A pair of combs lifts 25 upright silicon wafers, 200 mm across and 0.725 mm thick, at 6.35 mm pitch. This is the comb, used on either side.
- Origin: mid-plane and upper edge of the blade that carries it; x outward, z up. The blade is 10 mm thick and 164 mm long; its top 15 mm has only the inner half, x −5 to 0.
- Three M3 threads go through that inner half at z −7.5, one at the blade's mid-length and one 70 mm to either side. They take button-head screws on washers 9 mm across and 0.8 mm thick.
- Rims rest at x 0, z 10, 33.4° from each wafer's lowest point.
- Only rims may be touched. Wafers must stand without play, and leaning ones must be guided in.
- The comb passes a slot of 17 × 174 mm, centred on the blade.
- Its place along the row must be adjustable by 1 mm either way.
- A batch weighs 13 N. A jam can put 62 N on a single slot.
- Class 1 clean air, dilute isopropanol, 18 to 26 °C.
- 120 a year.

PEI is my choice because it touches silicon edges. Anodised aluminium would be stiffer, but its oxide is hard on them. The comb is milled from block and left uncoated, so there is no coating to shed.

Each slot is a narrow V with flanks 10° off the wafer's plane and a 0.4 mm root. The wafer sinks until its rim lies on both flanks, which takes out all play and keeps its faces free. From 5.5 mm above the rim the slot flares at 30° a side, up to 5.7 mm wide, to catch a leaning wafer.

The slots are tilted 33.4° to follow the rim. With a flat top, the inner edge would then stand 12.8 mm over the rim, above the flare's end at 8.5 mm, and close the slot. A 45° bevel brings it down to 5.7 mm.

At 170 mm long, the comb clears its slot by 2 mm at each end, or 1 mm at full adjustment. Its lower 15 mm is half as thick, to lap the blade. Slotted screw holes give the adjustment, with recesses that hide washers and heads.

CAD program (build123d, mm):

```python
"""Lift comb. Its origin is at its own top, 22 mm above the blade's upper edge."""

from math import asin, cos, degrees, radians, sin, tan
from build123d import *

REAR = (0, 1, 0)
CLEAR = {2: 2.4, 3: 3.4, 4: 4.5, 5: 5.5, 6: 6.6, 8: 9}
WAFER_R = 100
WAFER_T = 0.725
SLOTS = 25
SLOT_PITCH = 6.35
LIFT_SLOT = (10, 5.5)
SLOT_ROOT = 0.4
SLOT_MOUTH = 3
SLOT_FLARE = 30
COMB_WASHER_SEAT = 9.5
ARM_X = 55
ARM_T = 10
COMB_SCREW_DY = (-70, 0, 70)
COMB_L, COMB_H, COMB_LAP, COMB_BEVEL, COMB_LAND, COMB_FLOOR = 170, 37, 15, 8.5, 1.5, 12
COMB_SHIFT, COMB_RECESS = 2, 2.5  # slotted holes
COMB_FLOOR_TILT = degrees(asin(ARM_X / WAFER_R))  # the slots are tangent to the rim


def slot_flank(angle, high):
    """Root, shoulder and lip of one side of a slot, from the middle of the wafer's rim."""
    slope = tan(radians(angle))
    shoulder = WAFER_T / 2 + high * slope
    return (SLOT_ROOT / 2, (SLOT_ROOT - WAFER_T) / 2 / slope), (shoulder, high), (shoulder + SLOT_MOUTH * tan(radians(SLOT_FLARE)), high + SLOT_MOUTH)


def wafer_slots(floor, length, slot):
    """On the plane floor, x runs along the comb and y rises from the wafers' rims."""
    flank = slot_flank(*slot)
    with BuildSketch(floor) as slots:
        with GridLocations(SLOT_PITCH, 1, SLOTS, 1):
            Polygon(*flank, *[(-x, y) for x, y in reversed(flank)], align=None)
    extrude(slots.sketch, amount=length, both=True, mode=Mode.SUBTRACT)


def lift_comb_floor():
    tilt = radians(COMB_FLOOR_TILT)
    return Plane((0, 0, -COMB_FLOOR), x_dir=REAR, z_dir=(cos(tilt), 0, sin(tilt)))


def lift_comb_blank():
    half = ARM_T / 2
    with BuildPart() as comb:
        with BuildSketch(Plane.XZ):
            Polygon((0, -COMB_H), (half, -COMB_H), (half, 0), (half - COMB_LAND, 0), (-half, -COMB_BEVEL),
                    (-half, COMB_LAP - COMB_H), (0, COMB_LAP - COMB_H), align=None)
        extrude(amount=COMB_L / 2, both=True)
        for d, deep in ((CLEAR[3], half), (COMB_WASHER_SEAT, COMB_RECESS)):
            with BuildSketch(Plane.YZ.offset(half)):
                with Locations(*[(dy, COMB_LAP / 2 - COMB_H) for dy in COMB_SCREW_DY]):
                    SlotCenterToCenter(COMB_SHIFT, d)
            extrude(amount=-deep, mode=Mode.SUBTRACT)
    return comb.part


with BuildPart() as comb:
    add(lift_comb_blank())
    wafer_slots(lift_comb_floor(), 2 * ARM_T, LIFT_SLOT)

result = comb.part
```
